A controller has two handles that fold flat on its back and swing out by 180°. Each is made of two halves; this is the half that faces the case when folded. Datum: the pivot, x along its axis, y to the free end, z toward the case; mm.
- Other half: joins at z 0. Its four 1.4 screws reach z 3.6 at (±4, 29) and (±6.9, 7.5).
- Case: back at z 5.6; a bulge beyond 15 to one side.
- Hinge: a lug 7 wide and 4.2 in radius. A pin 2 x 20 is fixed in it, with a head 3.2 x 0.8 at one end, which lies left or right according to the handle.
- Detent: a plunger 6.2 x 3.6 slides along y, with a flange 8.2 x 6 at y 10 to 11.2 that moves from −0.6 to +1.2. Behind it a 6 mm coil spring, 14 long, pushes with 31 N.
- Falls of 1 m. 120,000 a year, the same for both handles.

The half is a hollow ABS moulding with 1.2 mm walls, 22 mm wide and about 43 mm long. It is rounded to 5.15 mm about the pivot, so it turns 0.45 mm clear of the case.

A fork, about 7.3 mm wide, goes round the lug. The pin stands still and the handle turns on its ends, in half of a 2.25 mm bore. Both ends have a seat for the pin's head, so one shape serves left and right.

The spring's 31 N ends on a cross rib at y 25.2. Ribs along both sides guide the plunger with 0.1 mm of play and brace that seat. The room for the flange lets it move its full travel.

Four bosses have 1.1 mm pilot holes, 4.2 mm deep: the screws end 0.6 mm short of the bottom, and about 1 mm of skin stays outside. Ribs and bosses have filleted roots, where a fall would start a crack.

The two pockets round the pin run on to y 5.6, close to the two screws near the hinge. If they ended at y 3.4, the half would be solid from there to y 8.1: 4.7 mm, about four times the wall, so the outside would sink there and voids might form. At y 5.6 they leave 2.5 mm, about twice the wall, and still 1.35 mm in front of the pilot holes.

CAD program (CadQuery, mm):

```python
"""Grip shell."""

import math
import cadquery as cq

DRAFT = 0.7
SHUT_OFF = 3  # lean of the notches and open ends at which a mould's halves shut on each other
COVE = 0.6  # radius of inside corners, about half a wall
SCREW_PILOT = 1.1
PIN_D = 2
GRIP_WIDTH = 22
GRIP_LENGTH = 37.5
GRIP_RADIUS = 5.15
GRIP_WALL = 1.2
LUG_WIDTH = 7
LUG_RADIUS = 4.2
GRIP_PIN = 20
GRIP_PIN_HEAD = (3.2, 0.8)
GRIP_SCREWS = [(side * x, y) for x, y in ((4, 29), (6.9, 7.5)) for side in (1, -1)]
PLUNGER_SIZE = (6.2, 3.6)
PLUNGER_FLANGE = (10, 11.2)
PLUNGER_TRAVEL = (-0.6, 1.2)
DETENT_OUTER = 6
DETENT_FITTED = 14


def oblong(x0, x1, y0, y1, radius=0):
    return [(x0, y0, radius), (x1, y0, radius), (x1, y1, radius), (x0, y1, radius)]


def outline(corners, z=0.0, inset=0.0):
    """A wire at height z through anticlockwise corners (x, y, radius), moved in by inset."""
    points, edges, ends = [cq.Vector(x, y, z) for x, y, _ in corners], [], []
    for k, point in enumerate(points):
        come, go = (point - points[k - 1]).normalized(), (points[(k + 1) % len(points)] - point).normalized()
        turn = math.atan2(come.cross(go).z, come.dot(go))
        point = point + cq.Vector(0, 0, 1).cross(come + go) * (inset / (1 + come.dot(go)))
        radius = corners[k][2] and max(corners[k][2] - math.copysign(1, turn) * inset, 0.2)
        run = radius * math.tan(abs(turn) / 2)
        ends.append((point - come * run, come, point + go * run))
    for k, (start, come, end) in enumerate(ends):
        if corners[k][2]:
            edges.append(cq.Edge.makeTangentArc(start, come, end))
        edges.append(cq.Edge.makeLine(end, ends[(k + 1) % len(ends)][0]))
    return cq.Wire.assembleEdges(edges)


def lean(height, angle=DRAFT):
    return abs(height) * math.tan(math.radians(angle))


def drafted(corners, wide, narrow, angle=DRAFT, inset=0.0):
    """A solid that has the outline at height wide and tapers toward height narrow."""
    return cq.Solid.makeLoft([outline(corners, wide, inset), outline(corners, narrow, inset + lean(wide - narrow, angle))], True)


def shut_off(corners, wide, narrow, true, angle=SHUT_OFF, inset=0.0):
    """A notch or open end that has the outline at height true, and tapers from height wide toward height narrow."""
    return drafted(corners, wide, narrow, angle, inset - lean(wide - true, angle))


def post(x, y, d, wide, narrow, angle=DRAFT):
    """A round boss, d across at height wide, that tapers toward height narrow."""
    return cq.Solid.makeCone(d / 2, d / 2 - lean(wide - narrow, angle), abs(narrow - wide), cq.Vector(x, y, wide), cq.Vector(0, 0, narrow - wide))


def coved(room, way, radius=COVE):
    """A room or pocket with the edges of its top (way 1) or bottom (-1) rounded."""
    return cq.Workplane(obj=room).faces(">Z" if way > 0 else "<Z").edges().fillet(radius).val()


def rooted(rib, floor, radius=COVE):
    """A rib or boss with a fillet round its root, on a patch of the level floor that it stands on."""
    box = rib.BoundingBox()
    joined = (
        cq.Workplane("XY", origin=(box.center.x, box.center.y, floor))
        .rect(box.xlen + 2, box.ylen + 2)
        .extrude(math.copysign(2, floor - box.center.z))
        .union(rib)
    )
    ground = joined.faces("|Z").faces("<Z[1]").val()
    return joined.newObject(ground.innerWires()[0].Edges()).fillet(radius).val()


def both_sides(shape):
    return [shape, shape.mirror("YZ")]


def cross_bore(d, x0, x1):
    return cq.Workplane("YZ", origin=(x0, 0, 0)).circle(d / 2).extrude(x1 - x0).val()


def grip_half(way, wall=0.0):
    """The half toward the case (way 1) or away from it (-1); with wall, its room."""
    half, r = GRIP_WIDTH / 2, GRIP_RADIUS
    plan = oblong(-half, half, LUG_RADIUS + 0.15 if wall else -r - 1, GRIP_LENGTH, 3.5)
    rounding = [(0, 0), (0.3, 0.2), (0.6, 0.8), (0.85, 1.8), (1, 3.2)] if way > 0 else [(0, 0), (0.3, 0.04), (0.6, 0.12), (0.85, 0.45), (1, 1.3)]
    return cq.Solid.makeLoft([outline(plan, way * ((r - wall) * f - wall * (f == 0)), wall + inset * (1 - wall / 3)) for f, inset in rounding])


def grip_fork(way):
    half = LUG_WIDTH / 2 + 0.15
    return shut_off(oblong(-half, half, -GRIP_RADIUS - 2, LUG_RADIUS + 0.2), -way * 0.5, way * (GRIP_RADIUS + 0.5), way * LUG_RADIUS)


def grip_bores():
    """The pin's running bore, and at each end a seat for its head."""
    seat, reach = GRIP_PIN / 2, GRIP_WIDTH / 2 + 1
    return [cross_bore(PIN_D + 0.25, -reach, reach), *both_sides(cross_bore(GRIP_PIN_HEAD[0] + 0.4, seat, seat + 2))]


def grip_pockets(way):
    """Round the pin. Toward the case they run on close to the screws, against sink marks; in the other half they stop short of the screws' heads."""
    end = 5.6 if way > 0 else 3.4
    return both_sides(coved(drafted(oblong(LUG_WIDTH / 2 + 1.8, GRIP_PIN / 2 - 1.4, -2.2, end, COVE + 0.2), -way * 0.5, way * 3.2), way))


def plunger_way(way):
    """This half's share of the room for the plunger, its flange and its spring."""
    (width, thick), (front, back), (out, back_in) = PLUNGER_SIZE, PLUNGER_FLANGE, PLUNGER_TRAVEL
    half, coil = width / 2 + 0.1, DETENT_OUTER / 2 + 0.15
    rooms = [(half, LUG_RADIUS - 1, front, thick / 2 + 0.1), (half + 1.1, front + out, back + back_in, coil), (half + 0.05, back, back + DETENT_FITTED, coil)]
    return [drafted(oblong(-x, x, y0, y1), 0, way * z, 0.5) for x, y0, y1, z in rooms]


def plunger_ribs(way):
    """Ribs that guide the plunger and the spring, and the spring's seat."""
    half, seat, floor = PLUNGER_SIZE[0] / 2, PLUNGER_FLANGE[1] + DETENT_FITTED, way * GRIP_RADIUS
    rail = [(half, 0), (half + 2.4, 0), (half + 2.4, PLUNGER_FLANGE[1] + PLUNGER_TRAVEL[1] + 1.2), (half + 1.3, PLUNGER_FLANGE[1] + PLUNGER_TRAVEL[1] + 1.6), (half + 1.3, seat + 1), (half, seat + 1)]
    plans = oblong(-0.6, 0.6, 0, seat + 1), oblong(-half - 1.3, half + 1.3, seat - 0.1, seat + 1.6)
    return [*both_sides(drafted([(x, y, 0) for x, y in rail], floor, 0)), *(drafted(plan, floor, 0) for plan in plans)]


def grip_piece(way):
    r = GRIP_RADIUS
    profile = (  # round about the pivot
        cq.Workplane("YZ", origin=(-GRIP_WIDTH, 0, 0))
        .moveTo(0, -r)
        .lineTo(0, -r - 1)
        .lineTo(GRIP_LENGTH + 1, -r - 1)
        .lineTo(GRIP_LENGTH + 1, r + 1)
        .lineTo(0, r + 1)
        .lineTo(0, r)
        .threePointArc((-r, 0), (0, -r))
        .close()
        .extrude(2 * GRIP_WIDTH)
    )
    bosses = [post(x, y, 5.4 if way < 0 else 3.4, way * r, 0) for x, y in GRIP_SCREWS]
    bosses += both_sides(drafted(oblong(PLUNGER_SIZE[0] / 2, GRIP_WIDTH / 2, 0, GRIP_SCREWS[2][1] + 0.6), way * r, 0))
    ribs = [rooted(rib, way * (r - GRIP_WALL)) for rib in (*bosses, *plunger_ribs(way))]
    room = cq.Workplane(obj=grip_half(way, GRIP_WALL)).cut(cq.Workplane().newObject(ribs))
    openings = [grip_fork(way), *grip_pockets(way), *grip_bores(), *plunger_way(way)]
    return (
        cq.Workplane(obj=grip_half(way))
        .intersect(profile)
        .cut(room)
        .cut(cq.Workplane().newObject(openings))
    )


pilots = cq.Workplane("XY").pushPoints(GRIP_SCREWS).circle(SCREW_PILOT / 2).extrude(4.2)

result = grip_piece(1).cut(pilots)
```
